Background: a small motor lifts a camera mast through one pair of spur gears and a ball screw. This is the gear on the screw.

From the shaft's shoulder downward, in mm:
- Shaft end: 10 across, 15 long, with a flat 0.5 deep on its lower 12. The gear stops against the shoulder.
- Mating pinion: 32 teeth, module 1.5, 20 degrees, 9 wide, level with 0 to 9 below the shoulder. Its axis is 60 away.
- The screw must turn at two thirds of the motor's speed.
- A key port in the case points at the flat, 12.5 below the shoulder.
- Room: 79 across, from 2 above the shoulder to 17 below.
- Torque up to 1.8 N m either way, at 450 rpm; packed in grease.
- 200 a year.

Ratio and centre distance settle the teeth: 48 of module 1.5 give a pitch circle of 72 mm and a tip of 75, which clears the 79 mm room by 2 mm all round. They are 9 mm wide, like the pinion's, and thinned by 0.1 mm for backlash.

The tooth force is 1.8 N m / 0.036 m = 50 N. With a form factor of about 0.4 that bends a tooth with 50 / (9 × 1.5 × 0.4) = 9 MPa. Strength is no issue, so plain C45 will do, turned, reamed and hobbed, then blackened.

A hub 22 mm across and 7 mm long sits below the teeth. Halfway along it, 12.5 mm under the shoulder, an M4 set screw bears on the shaft's flat, in line with the key port. The gear can thus be fixed or freed with the case closed. The 10 mm bore is reamed to H7 and chamfered at the shoulder end.

CAD program (FreeCAD, mm):

```python
"""Gear wheel. Its hub's lower face lies on z = 0, and the shaft's shoulder on z = 16."""

import math
import FreeCAD as App
import Part
from FreeCAD import Vector

LEAD_IN = 0.5
DRIVE_D = 10
MODULE = 1.5
WHEEL_TEETH = 48
BACKLASH = 0.1
GEAR_W = 9
HUB_D = 22
HUB_L = 7
UP = Vector(0, 0, 1)
RIGHT = Vector(1, 0, 0)
SIDES = (-1, 1)


def polar(radius, angle):
    return Vector(radius * math.cos(math.radians(angle)), radius * math.sin(math.radians(angle)), HUB_L)


def spline(points):
    curve = Part.BSplineCurve()
    curve.interpolate(points)
    return curve.toShape()


teeth = WHEEL_TEETH
shaft = DRIVE_D

pitch = MODULE * teeth / 2
base, tip, root = pitch * math.cos(math.radians(20)), pitch + MODULE, pitch - 1.25 * MODULE
involute = lambda r: math.sqrt(max((r / base) ** 2 - 1, 0)) - math.acos(min(base / r, 1))
half = lambda r: math.degrees((math.pi * MODULE / 2 - BACKLASH) / (2 * pitch) + involute(pitch) - involute(r))
radii = [root + (tip - root) * k / 5 for k in range(6)]

edges = []
for k in range(teeth):
    a = 360 * k / teeth
    rising, falling = ([polar(r, a + s * half(r)) for r in radii] for s in SIDES)
    edges.append(spline(rising))
    edges.append(Part.Arc(rising[-1], polar(tip, a), falling[-1]).toShape())
    edges.append(spline(falling[::-1]))
    edges.append(Part.Arc(falling[0], polar(root, a + 180 / teeth),
                          polar(root, a + 360 / teeth - half(root))).toShape())

wheel = Part.Face(Part.Wire(edges)).extrude(UP * GEAR_W)
hub = Part.makeCylinder(HUB_D / 2, HUB_L)
wheel = wheel.fuse(hub).removeSplitter()

bore = Part.makeCylinder(shaft / 2, HUB_L + GEAR_W)  # H7
lead_in = Part.makeCone(shaft / 2 - LEAD_IN, shaft / 2 + LEAD_IN, 2 * LEAD_IN,
                        Vector(0, 0, HUB_L + GEAR_W - 2 * LEAD_IN))
set_screw_way = Part.makeCylinder(4 / 2, HUB_D, Vector(0, 0, HUB_L / 2), RIGHT)
wheel = wheel.cut(bore).cut(lead_in).cut(set_screw_way)

result = wheel
Part.show(result)
```
